- Shuts the free end of a cantilever arm that carries a hydraulic power unit.
- The arm is a hollow section of 100 x 200 mm with 8 mm walls and outside corners rounded to 16 mm, cut square.
- The end must be tight against damp and clay dust.
- The arm's load does not pass through this part.
- Nothing stands close in front of it.
- 40 a year.

With no load to carry, the cap only has to be easy to weld. It is laser cut from 3 mm S235 sheet, a flat piece without holes.

A cap as large as the tube would leave only an edge seam, which often gets ground flush. This one measures 92 x 192 mm, so it covers half of the 8 mm wall and leaves 4 mm bare all round. A plain fillet weld fits on that step and needs no grinding. The other 4 mm of wall backs the cap, so it cannot fall into the tube while it is tacked.

The corners have a 12 mm radius, 4 less than the tube's 16, so the step keeps its width round the bends.

The model, in FreeCAD:

```python
"""Pump arm cap."""

import FreeCAD as App
import Part
from FreeCAD import Vector

END_CAP_T = 3
SIDE_BEAM = (100, 200, 8)  # w, h, wall: hollow section, outside corners of twice the wall


def end_cap(section, t=END_CAP_T):
    """Shuts a hollow section, with half its wall left for the weld."""
    w, h, wall = section
    cap_w, cap_h = w - wall, h - wall
    sheet = Part.makeBox(cap_w, cap_h, t, Vector(-cap_w / 2, -cap_h / 2, 0))
    corners = [e for e in sheet.Edges if e.BoundBox.ZLength > t / 2]
    return sheet.makeFillet(1.5 * wall, corners)


result = end_cap(SIDE_BEAM)
Part.show(result)
```
